- Purpose: give a thin-walled forearm enough thread to hang a swivelling lifting tool from its underside.
- The forearm is a 100 × 100 mm tube with 5 mm wall and about 80 mm of flat floor inside. Its open end lies 60 mm beyond the swivel axis.
- The swivel's 15 mm flange bolts up from outside with four M12 × 35 screws at x = ±36, y = ±25 from that axis.
- A 14 mm hose loom bends down through the floor on the axis.
- A 3 mm end cover needs two M6 × 12 screws at y = ±20, 12.5 mm above the tube's underside.
- Loads: 2.9 kN straight down, and about 0.55 kN m from any side as the tool turns.
- One per machine, 60 a year.

Five millimetres of tube wall hold fewer than three turns of an M12 thread. A plate inside the tube supplies the rest. It is 15 mm thick: flange, wall and pad add up to 35 mm, exactly the screw's length, so all of the pad's thread is used. The worst screw carries about 7 kN.

The plate is laser-cut S355, 116 × 76 mm. The width leaves 7 mm to the tube's side wall on each side for the weld: 2 mm of flat floor, then the tube's rounded corner. A 44 mm hole on the axis gives the loom room to bend. The M12 holes are tapped once the pad is welded in, through the holes in the wall, so they match the swivel's flange.

The front edge lies flush with the tube's end. That puts two M6 threads, 12 mm deep, in the edge itself at half its thickness, so the cover needs no brackets. They end clear of the M12 holes behind them.

The model, in CadQuery:

```python
"""Swivel pad. The swivel axis is x = y = 0, and x points to the tube's open end; z = 0 is the pad's underside, 5 mm above the tube's."""

import cadquery as cq

G18, G14, G38, G12 = 9.73, 13.16, 16.66, 20.96  # ISO 228 pipe threads
PITCH = {5: 0.8, 6: 1, 8: 1.25, 10: 1.5, 12: 1.75, 16: 2, 20: 2.5, 24: 3, G18: 0.907, G14: 1.337, G38: 1.337, G12: 1.814}
ARM_TIP = 60
SWIVEL_PAD, STUB_SCREWS, STUB_SPIGOT = (116, 76, 15), (72, 50), 30
SIDES = (-1, 1)


def core(size):
    return round((size - PITCH[size]) * 10 + 0.3) / 10


def tapped(places, size, deep, pitches=3):
    """Blind threads down from their places, drilled so many pitches deeper."""
    return places.cboreHole(core(size), size, deep, deep + pitches * PITCH[size])


TIP_SCREW_Y = 20


def make_swivel_pad():
    length, width, thick = SWIVEL_PAD
    pad = (
        cq.Workplane("XY")
        .box(length, width, thick, centered=(False, True, False))
        .translate((ARM_TIP - length, 0, 0))
    )
    pad = pad.faces(">Z").workplane(origin=(0, 0, thick)).hole(STUB_SPIGOT + 14)
    pad = pad.faces(">Z").workplane(origin=(0, 0, thick)).rarray(*STUB_SCREWS, 2, 2).hole(12)
    tip = pad.faces(">X").workplane(origin=(ARM_TIP, 0, thick / 2))
    return tapped(tip.pushPoints([(s * TIP_SCREW_Y, 0) for s in SIDES]), 6, 12)


result = make_swivel_pad()
```
